To zero a robot's tool flange, a gauge cartridge must point at a notch in a turning sleeve. Please design what holds it. The wrist's flat top is the datum. The cartridge axis lies 16 above it and aims square at the sleeve's axis; the cartridge's seat must be 82 from that axis and face away from it. The cartridge has an M16 thread that ends 16 behind its seat, and a cap 20 across. In the wrist's top, centred 71 from the sleeve's axis on a line square to the cartridge, are two tapped M6 holes 32 apart and two 6 mm dowels 51 apart, which stand 8 proud. The notch lies at radius 34, so 0.1 mm sideways is already 0.17° of tool angle. Loads are a hand-tightened gauge and the odd knock. It's hosed down. 400 a year.

Position matters here, not strength. A plain block of S355, 64 by 22 by 30 mm, is stiff enough for any gauge and cheap to mill.

The 22 mm thickness puts the outer face at 71 + 11 = 82 from the sleeve's axis, so that face is the cartridge's seat. The M16 thread goes right through at a height of 16. The two dowels set the direction: one enters a reamed hole, the other a slot 7 long, so a small error in their spacing doesn't stop the post from going on. Both are 9 deep for dowels that stand 8 proud.

The M6 screws sit in wells 12 deep, so their heads are below the top. The wells pass the M16 thread with 2.7 mm of wall. Outline and slot are milled in one set-up, and the dowel hole and the thread are made in a jig. Paint keeps off the rust.

The model, in CadQuery:

```python
"""Cartridge post."""

import cadquery as cq

CLEAR = {3: 3.4, 4: 4.5, 5: 5.5, 6: 6.6, 8: 9, 10: 11, 12: 13.5, 16: 17.5, 20: 22}
SMALL_DOWEL = (6, 16)
CARTRIDGE_THREAD = 16

# holds the A6 cartridge on top of the wrist
POST_WIDE, POST_THICK, POST_HIGH = 64, 22, 30
POST_AXIS = 16
POST_SCREWS = 32
POST_DOWELS = 51
POST_SLOT = 7
POST_WELL = 12
POST_DOWEL_DEEP = SMALL_DOWEL[1] / 2 + 1

# post screws and their heads
post = (
    cq.Workplane("XY")
    .box(POST_WIDE, POST_THICK, POST_HIGH, centered=(True, True, False))
    .faces(">Z")
    .workplane(origin=(0, 0, POST_HIGH))
    .rarray(POST_SCREWS, 1, 2, 1)
    .cboreHole(CLEAR[6], 11, POST_WELL)
)

dowel_slot = (
    cq.Workplane("XY")
    .center(-POST_DOWELS / 2, 0)
    .slot2D(POST_SLOT, SMALL_DOWEL[0])
    .extrude(POST_DOWEL_DEEP)
)

zeroing_cartridge = (
    cq.Workplane("XZ")
    .center(0, POST_AXIS)
    .circle(CARTRIDGE_THREAD / 2)
    .extrude(POST_THICK, both=True)
)

dowel = (
    cq.Workplane("XY")
    .center(POST_DOWELS / 2, 0)
    .circle(SMALL_DOWEL[0] / 2)
    .extrude(POST_DOWEL_DEEP)
)

result = post.cut(dowel_slot).cut(zeroing_cartridge).cut(dowel)
```
